The tail of a wind turbine's generator carries a spinning exciter and rectifier. They need a guard that lets cooling air in and holds a hydraulic dump valve.

- Datum: outer face of the generator's end shield, 470 mm across, with four M10 screws on a 446 mm circle.
- The shield's ten 52 mm air inlets reach out to 374 mm diameter. All their air must come through the guard, about 0.19 m³/s (4,500 W / (1.2 × 1,005 × 20 K)).
- Inside: a fixed collar of 256 mm diameter up to 106 mm from the datum, and the rectifier, 130 mm across, up to 166 mm.
- A 30 mm shaft passes out through the middle.
- Valve: 1.2 kg, 65 × 48 mm, seated 211 mm from the datum. Its M6 screws lie 70 and 105 mm to one side of the shaft, 14 mm above and below its level.
- No opening may admit a 12 mm finger probe.
- 12 a year.

A round cup with a flange does all of this in one piece. For 12 a year I spin it from 2 mm aluminium 1050-H14, which forms easily and needs only a mandrel, then cut the openings and powder coat it.

The cup is 386 mm wide inside, so its wall stands 6 mm outside the air inlets. Its flange matches the shield's 470 mm and goes under the shield's own four screws. The depth of 211 mm puts the end face where the valve must sit.

Air enters through 28 slots of 90 × 10 mm in the end. Together they open 24,600 mm², more than the 21,200 mm² of the inlets behind them, so the cowl is not the narrowest point. A width of 10 mm keeps the finger probe out.

The slots stand in two rows with a 62 mm plain strip between them, which gives the 48 mm valve a whole seat. The 36 mm centre hole clears the shaft by 3 mm.

CAD program (CadQuery, mm):

```python
"""Exciter cowl. A spun cup under the tail shield's screws, with air slots in its end; z = 0 lies on the shield."""

import cadquery as cq

CLEAR = {6: 6.6, 8: 9, 10: 11, 12: 13.5, 16: 18, 20: 22, 24: 28}
FRAME_ENDS = (-110, 370)
SHIELD_D = 470
SHIELD_PCD = 446
SHIELD_SCREWS = 4
SHIELD_T = 14
COWL_D, COWL_END, COWL_T, COWL_HOLE = 390, -335, 2, 36
COWL_SLOTS, SPUN_RADII = (14, 20, 152, 90, 10), (10, 6)  # count in a row, pitch, row to row, length, width; the mandrel's nose and foot
TRIP_SCREWS = ((70, 14), (105, -14))

depth, r = FRAME_ENDS[0] - SHIELD_T - COWL_END, COWL_D / 2
(nose, foot), (count, pitch, rows, *slot) = SPUN_RADII, COWL_SLOTS

cowl = (
    cq.Workplane("XZ")
    .moveTo(SHIELD_D / 2, 0)
    .lineTo(SHIELD_D / 2, COWL_T)
    .lineTo(r - COWL_T + foot, COWL_T)
    .tangentArcPoint((r, foot), relative=False)
    .lineTo(r, depth - COWL_T - nose)
    .tangentArcPoint((r - COWL_T - nose, depth), relative=False)
    .lineTo(COWL_HOLE / 2, depth)
    .lineTo(COWL_HOLE / 2, depth - COWL_T)
    .lineTo(r - COWL_T - nose, depth - COWL_T)
    .tangentArcPoint((r - COWL_T, depth - COWL_T - nose), relative=False)
    .lineTo(r - COWL_T, foot)
    .tangentArcPoint((r - COWL_T + foot, 0), relative=False)
    .close()
    .revolve(360, (0, 0, 0), (0, 1, 0))
)

cowl = (
    cowl.copyWorkplane(cq.Workplane("XY", origin=(0, 0, depth)))
    .rarray(pitch, rows, count, 2)
    .slot2D(*slot, angle=90)
    .cutBlind(-COWL_T)
)
cowl = (
    cowl.copyWorkplane(cq.Workplane("XY"))
    .polarArray(SHIELD_PCD / 2, 0, 360, SHIELD_SCREWS)
    .circle(CLEAR[10] / 2)
    .cutBlind(COWL_T)
)
cowl = (
    cowl.copyWorkplane(cq.Workplane("XY", origin=(0, 0, depth)))
    .pushPoints([(-x, y) for x, y in TRIP_SCREWS])
    .circle(CLEAR[6] / 2)
    .cutBlind(-COWL_T)
)

result = cowl
```
